Pupils build their own circuits and mechanisms on the top platform of a robot car, and 2,000 platforms are needed a year. It is screwed to six M3 posts; from the car's centre they stand at -80, 0 and 80 mm lengthwise and ±46 mm across. On the centre line it must take a standard servo toward the front (case 41 x 20.5 mm, holes 49.5 x 10 mm) and a micro servo toward the rear (case 23 x 12.2 mm, holes 28 mm apart). It needs at least 250 solderable holes at 2.54 mm pitch and places to tie or screw on other things. It carries 0.5 kg near the middle, and the car may be at most 250 x 185 mm in plan.

Solderable holes mean a circuit board, so I make the whole platform from one: 1.6 mm FR4, etched, drilled and routed. Every slot and opening comes from the same routing job, and a changed outline needs no tool.

The solder holes cut a 20 mm wide strip to 12 mm. If that strip alone carried the 5 N across the 92 mm between posts, it would see 115 / 5.12 = 22 MPa, little for FR4. Slots leave narrow necks near the posts, so the sag is to be tested.

The plate is 222 x 146 mm. The servo openings are 41.5 x 20.8 and 23.6 x 12.8 mm, which gives the cases 0.3 to 0.6 mm of play. Between them lies the solder field, 293 holes of 1 mm at 2.54 mm pitch.

The space outside the field goes to mounting places: sixteen 3 mm ringed holes, and straight and angled slots 2 to 2.5 mm wide for screws and cable ties. They are mirrored left and right, so a pair of sensors can sit symmetrically.

The part in CadQuery (millimetres):

```python
"""Upper plate."""

import cadquery as cq

SIDES = (1, -1)
POST_X = 80
POST_Y = 46
POSTS = [(k * POST_X, s * POST_Y) for s in SIDES for k in (-1, 0, 1)]
PCB = 1.6
BOARD_HOLE = 3.2
GRID = 2.54
PLATE_HALF = [(-113, 39), (-99.5, 26), (-99, 39), (-111.5, 73), (0, 73), (50, 61.5), (98.5, 61.5)]
PLATE_NOSE, PLATE_R = 109, 0.8
SERVO_X, SERVO_WINDOW, SERVO_HOLES = 52.5, (41.5, 20.8), (49.5, 10, 3)  # standard servo, case 41 x 20.5 at most
MICRO_X, MICRO_WINDOW, MICRO_HOLES = -90.5, (23.6, 12.8), (28, 2)  # micro servo SG90 or MG90S, case 23 x 12.2
GILL_X, GILL_PITCH, GILLS, GILL_Y, GILL_LONGEST, GILL_STEP, GILL_W = 29.5, 9.3, 5, 13.5, 36, 5.7, 2.5
LONG_SLOT, LONG_SLOT_PITCH, SLOT_W = ((-83, 31), (-10.5, 49)), 9.5, 2
ANGLE_SLOT, ANGLE_STEP, ANGLE_SLOTS = [(-5.5, 39.5), (4.5, 39.5), (7.5, 42.5), (7.5, 53)], 6.2, 3
PLATE_WINDOWS = [[(-49, 31), (-3, 31), (-25.5, 39.5)], [(86.5, 33), (100.5, 16), (98.5, 27.5)]]
NOSE_HOLES = [(97, 0), (103, 0)]
RINGS = [(-96.5 + k * 6.4, 58) for k in range(5)] + [(86, 52.5), (88.5, 44.5), (82, 39.5)]
RING_HOLE = 3
FIELD_X = -37.5
FIELD_ROWS = 8
FIELD_COLUMNS = 23
FIELD_NOTCH = (6, 2)
FIELD_HOLE = 1


def both_sides(points):
    return [(x, s * y) for s in SIDES for x, y in points]


def closed(half, *nose):
    """An outline from its left half, rear to front."""
    return [(x, -y) for x, y in half] + list(nose) + half[::-1]


FIELD = [(FIELD_X + column * GRID, k * GRID) for k in range(-FIELD_ROWS, FIELD_ROWS + 1) for column in range(FIELD_COLUMNS - min(abs(k), FIELD_ROWS - 1))
         if abs(k) > FIELD_NOTCH[1] or column >= FIELD_NOTCH[0] - abs(k) // FIELD_NOTCH[1]]  # an arrowhead with a notched tail
PLATE_HOLES = ([(*at, BOARD_HOLE) for at in POSTS + NOSE_HOLES] + [(MICRO_X + s * MICRO_HOLES[0] / 2, 0, MICRO_HOLES[1]) for s in SIDES]
               + [(SERVO_X + s * SERVO_HOLES[0] / 2, t * SERVO_HOLES[1] / 2, SERVO_HOLES[2]) for s in SIDES for t in SIDES])


def rounded(corners, radius):
    return cq.Workplane("XY").polyline(corners).close().extrude(PCB).edges("|Z").fillet(radius)


def slot(a, b):
    a, b = cq.Vector(a), cq.Vector(b)
    plane = cq.Plane(origin=(a + b) / 2, xDir=b - a, normal=(0, 0, 1))
    return cq.Workplane(plane).slot2D((b - a).Length + SLOT_W, SLOT_W).extrude(PCB)


def plate_openings():
    openings = cq.Workplane("XY")
    for k in range(GILLS):
        length = GILL_LONGEST - k * GILL_STEP
        openings = openings.union(
            cq.Workplane("XY")
            .pushPoints([(GILL_X + k * GILL_PITCH, GILL_Y + length / 2)])
            .slot2D(length, GILL_W, 90)
            .extrude(PCB)
        )
    paths = [[(x, y + k * LONG_SLOT_PITCH) for x, y in LONG_SLOT] for k in range(2)]
    paths += [[(x + k * ANGLE_STEP, y - k * ANGLE_STEP) for x, y in ANGLE_SLOT] for k in range(ANGLE_SLOTS)]
    for path in paths:
        for a, b in zip(path, path[1:]):
            openings = openings.union(slot(a, b))
    for corners in PLATE_WINDOWS:
        openings = openings.union(rounded(corners, 0.6))
    return openings


openings = plate_openings()
plate = rounded(closed(PLATE_HALF, (PLATE_NOSE, 0)), PLATE_R).cut(openings).cut(openings.mirror("XZ"))
for x, size in ((SERVO_X, SERVO_WINDOW), (MICRO_X, MICRO_WINDOW)):
    plate = plate.cut(cq.Workplane("XY").center(x, 0).rect(*size).extrude(PCB).edges("|Z").fillet(PLATE_R))

holes = PLATE_HOLES + [(*at, RING_HOLE) for at in both_sides(RINGS)] + [(*at, FIELD_HOLE) for at in FIELD]
for diameter in sorted({d for x, y, d in holes}):
    points = [(x, y) for x, y, d in holes if d == diameter]
    plate = plate.cut(cq.Workplane("XY").pushPoints(points).circle(diameter / 2).extrude(PCB))

result = plate
```
